A finger pushes this cap to switch a prosthetic forearm on or off; it sits on the end of a slider that crosses the forearm and moves 2 mm along its length. The cap stands in a cover window 13 mm wide and 7 mm high, whose middle lies 13.5 mm in front of the forearm's centre line; the cover's outside there is about 30.7 mm from that line. The slider's end is rounded to a 27.6 mm radius about that line. It has a 2.7 mm hole, 2.5 mm behind the window's middle, which widens to 4 mm from 21.5 mm off the centre plane inward. The cap must go in and come out from outside without tools, because the cover can't slide off while it's in place. Each arm has two, so 300 are made a year.

The cap has to hold by itself yet pull out with a fingernail, which calls for a soft barb. Silicone gives that and a good grip, and a small rubber mould makes cap and barb in one shot.

The head is 12 × 6 mm, which leaves 0.5 mm all round in the window. It fills the space from the slider's 27.6 mm radius out to 31.8 mm, so at one end of the slider's travel both caps stand about 1.1 mm proud of the cover. At the other end one stands about 3 mm proud and the other lies about 0.7 mm below the cover, so the fingertip has to follow it that far into the window.

A 2.6 mm peg enters the 2.7 mm hole. Its barb is 3.8 mm across: it squeezes through the hole and opens in the 4 mm pocket behind. A taper to 2.4 mm at the tip leads it in.

Three grooves, 0.6 mm deep and about 3.3 mm apart, keep the finger from slipping.

The model, in CadQuery:

```python
"""Slider cap."""

import math
import cadquery as cq


def sin(degrees):
    return math.sin(math.radians(degrees))


def cos(degrees):
    return math.cos(math.radians(degrees))


def polar(radius, angle):
    return radius * cos(angle), radius * sin(angle)


SLIDER_Z = 99
SLIDER_X = (7.5, 19.5)
SLIDER_HIGH = 6
CAP_R = 31.8
CAP_PEG_X = 11
CAP_PEG = [(2.4, 19.3), (3.8, 20.8), (3.8, 21.5), (2.6, 21.5), (2.6, 27.6)]
CARRIER_R = (25.3, 27.6)


def slider_bar(radius):
    return (
        cq.Workplane("XZ", origin=(sum(SLIDER_X) / 2, 0, SLIDER_Z))
        .rect(SLIDER_X[1] - SLIDER_X[0], SLIDER_HIGH)
        .extrude(radius)
        .edges("|Y")
        .fillet(0.9)
    )


base = cq.Workplane("XY", origin=(0, 0, SLIDER_Z - SLIDER_HIGH / 2))

ring = base.circle(CAP_R).circle(CARRIER_R[1]).extrude(SLIDER_HIGH)

peg = (
    cq.Workplane("XY", origin=(CAP_PEG_X, 0, SLIDER_Z))
    .moveTo(0, -CAP_PEG[0][1])
    .polyline([(d / 2, -y) for d, y in CAP_PEG], includeCurrent=True)
    .lineTo(0, -CAP_PEG[-1][1])
    .close()
    .revolve(360, (0, 0), (0, 1))
)

grip = (
    base.pushPoints([polar(CAP_R, angle) for angle in (-71, -65, -59)])
    .circle(1.2 / 2)
    .extrude(SLIDER_HIGH)
)

result = (
    slider_bar(CAP_R)
    .intersect(ring)
    .union(peg)  # its barb snaps into the slider
    .cut(grip)
)
```
